In a crawler's camera lift, this shaft turns two arms. A worm wheel drives it through a slip clutch. Datum: the wheel's middle plane; plus is left.

- Bushes of 25 bore at ±25.5 to ±36.5, with grease inside and water outside.
- Arms: recesses of 25, 2 deep, from ±51 to ±53. Each arm has four M4 screws at 45° and two 3 mm dowels in line with it, all on a 17 circle.
- Spacers of 25 bore, 14.4 long, between bushes and arms: they hold the shaft endwise, to ±0.1.
- Wheel: 30 bore, 12 wide, gripped on its faces between diameters 38 and 48. It must stay in plane.
- Clutch on the plus side: plate 4.5 thick with a bore 26 across flats, disc spring 3.45, M28 x 1.5 nut 7 thick, magnet ring 1.5. All pass over the plus end.
- A 4 mm lead comes in near −20 and leaves by the minus end, in an 8 mm sealing sleeve.
- Loads: 30 N m of torque; a knock on the camera bends the shaft by 95 N m at a bush.
- 150 a year.

The diameters step down from one collar towards the plus end, so the whole clutch slides on from that side. It is turned from 303 stainless, as its ends are wet, and both journals and the wheel's seat are ground.

The collar is 48 across and 4 thick. It sets the wheel in the worm's plane and is one of the clutch's two friction faces. Next come the 29.95 wheel seat, the M28 x 1.5 thread, and two flats 25.95 apart. The flats stop the plate from turning, so the wheel's slip never unscrews the nut. They begin within the wheel's recessed face, so the plate can't bear on their ends.

The journals are 24.95, each with a groove for a 2 mm O-ring. At the groove, with the 8 mm lead bore inside, 95 N m gives about 93 MPa.

That bore is blind and opens through a slot 10 x 5.5 at −20. The lead therefore turns with the shaft, and the other end stays solid.

The model, in CadQuery:

```python
"""Lift shaft."""

import cadquery as cq

PITCH = {2: 0.4, 2.5: 0.45, 3: 0.5, 4: 0.7, 5: 0.8, 6: 1, 8: 1.25}  # ISO 261 coarse
GROOVES = {1.5: (2, 1.2), 2: (2.7, 1.5)}  # O-ring cord: groove width and depth
LEAD_IN = 0.5
RUN = 0.05
TIGHT = 0.03
ARM_X = 51
BOX_HALF = 35  # half the width of the housing that holds the bushes
SHAFT_D, SHAFT_BORE, SHAFT_PCD, SHAFT_PILOT = 25, 8, 17, 2
SHAFT_HALF = ARM_X + SHAFT_PILOT
BUSH_L = 11
SHAFT_SEAL_X = BOX_HALF - BUSH_L / 2
WHEEL_W = 12
WHEEL_BORE = 30
CLUTCH_RING = (38, 48)
WHEEL_RECESS = 1
COLLAR_T = 4
CLUTCH_PLATE_T = 4.5
CLUTCH_FLATS = 26
SPRING_FITTED = 3.45
CLUTCH_THREAD = 28
CLUTCH_NUT_T = 7
LIFT_MAGNET = (40, 1.5)
SPRING_AT = WHEEL_W / 2 + CLUTCH_PLATE_T
CLUTCH_NUT_AT = SPRING_AT + SPRING_FITTED
CLUTCH_END = CLUTCH_NUT_AT + CLUTCH_NUT_T + LIFT_MAGNET[1]
LEAD_SLOT, LEAD_SLOT_W = (-20, 10), 5.5  # middle and length along the lift shaft


def turned(*points):
    """A solid turned about Z from the (diameter, z) corners of its half section."""
    return cq.Workplane("XZ").polyline([(d / 2, z) for d, z in points]).close().revolve(360, (0, 0), (0, 1))


def o_groove(d, middle, cord):
    """Corners of an O-ring groove in a diameter d, in rising z."""
    width, depth = GROOVES[cord]
    root = d - 2 * depth
    return [(d, middle - width / 2), (root, middle - width / 2), (root, middle + width / 2), (d, middle + width / 2)]


def tapped(m, depth):
    """The cutter of a tapped hole, with its mouth at the origin."""
    d, drilled = round(m - PITCH[m] + 0.01, 1), depth + 2 * PITCH[m]
    return turned((0, 0), (m, 0), (m, -depth), (d, -depth), (d, -drilled), (0, -drilled - 0.3 * d)).val()


def seat(d, depth):
    """The cutter of a small reamed hole, with its countersunk mouth at the origin."""
    pilot, drilled = round(d - 0.2, 1), depth + 0.8
    return turned((0, 0), (d + 2 * 0.3, 0), (d, -0.3), (d, -depth), (pilot, -depth), (pilot, -drilled), (0, -drilled)).val()


JOURNAL = SHAFT_D - RUN
SHAFT_TAP = tapped(4, 9.5)
SHAFT_DOWEL = seat(3 - TIGHT, 6)
SHAFT_BORE_END, LEAD_SLOT_FLOOR = LEAD_SLOT[0] + LEAD_SLOT[1] / 2 - 2, 0
COLLAR_AT, WHEEL_SEAT, WHEEL_SEAT_END = -WHEEL_W / 2 - COLLAR_T, WHEEL_BORE - RUN, SPRING_AT - LEAD_IN


def make_lift_shaft_blank():
    return turned(
        (SHAFT_BORE, -SHAFT_HALF + LEAD_IN),
        (SHAFT_BORE + 2 * LEAD_IN, -SHAFT_HALF),
        (JOURNAL - 2 * LEAD_IN, -SHAFT_HALF),
        (JOURNAL, -SHAFT_HALF + LEAD_IN),
        *o_groove(JOURNAL, -SHAFT_SEAL_X, 2),
        (JOURNAL, COLLAR_AT),
        (CLUTCH_RING[1] - 2 * LEAD_IN, COLLAR_AT),
        (CLUTCH_RING[1], COLLAR_AT + LEAD_IN),
        (CLUTCH_RING[1], -WHEEL_W / 2),
        (WHEEL_SEAT, -WHEEL_W / 2),
        (WHEEL_SEAT, WHEEL_SEAT_END - LEAD_IN),
        (WHEEL_SEAT - 2 * LEAD_IN, WHEEL_SEAT_END),
        (CLUTCH_THREAD, WHEEL_SEAT_END),
        (CLUTCH_THREAD, CLUTCH_END - 1),
        (CLUTCH_THREAD - 2, CLUTCH_END),
        (JOURNAL, CLUTCH_END),
        *o_groove(JOURNAL, SHAFT_SEAL_X, 2),
        (JOURNAL, SHAFT_HALF - LEAD_IN),
        (JOURNAL - 2 * LEAD_IN, SHAFT_HALF),
        (0, SHAFT_HALF),
        (0, SHAFT_BORE_END),
        (SHAFT_BORE, SHAFT_BORE_END),
    )


def make_lift_shaft():
    """Carries both arms. Its collar sets the wheel in the worm's plane, and is one face of the slip clutch.

    The head lead enters by a slot that turns it with the shaft, and leaves through the right-hand end.
    """
    shaft = make_lift_shaft_blank()

    # The flats begin under the wheel's recess, so that the plate never bears on their ends.
    flat_from, flat_to = (WHEEL_W - WHEEL_RECESS) / 2, CLUTCH_END + 1
    flat_depth = (WHEEL_BORE - CLUTCH_FLATS + RUN) / 2
    flat = cq.Workplane("XY").box(flat_depth, 2 * WHEEL_BORE, flat_to - flat_from)
    for k in (1, -1):
        shaft = shaft.cut(flat.translate((k * (WHEEL_BORE - flat_depth) / 2, 0, (flat_from + flat_to) / 2)))

    lead_slot = (
        cq.Workplane("YZ", origin=(LEAD_SLOT_FLOOR, 0, LEAD_SLOT[0]))
        .slot2D(LEAD_SLOT[1], LEAD_SLOT_W, 90)
        .extrude(SHAFT_D / 2 - LEAD_SLOT_FLOOR)
    )
    shaft = shaft.cut(lead_slot)

    for k in (1, -1):
        end = cq.Workplane(cq.Plane(origin=(0, 0, k * SHAFT_HALF), xDir=(1, 0, 0), normal=(0, 0, k)))
        taps = end.polarArray(SHAFT_PCD / 2, 45, 360, 4).eachpoint(lambda loc: SHAFT_TAP.moved(loc), True)
        dowels = end.polarArray(SHAFT_PCD / 2, 0, 360, 2).eachpoint(lambda loc: SHAFT_DOWEL.moved(loc), True)
        shaft = shaft.cut(taps).cut(dowels)
    return shaft


result = make_lift_shaft()
```
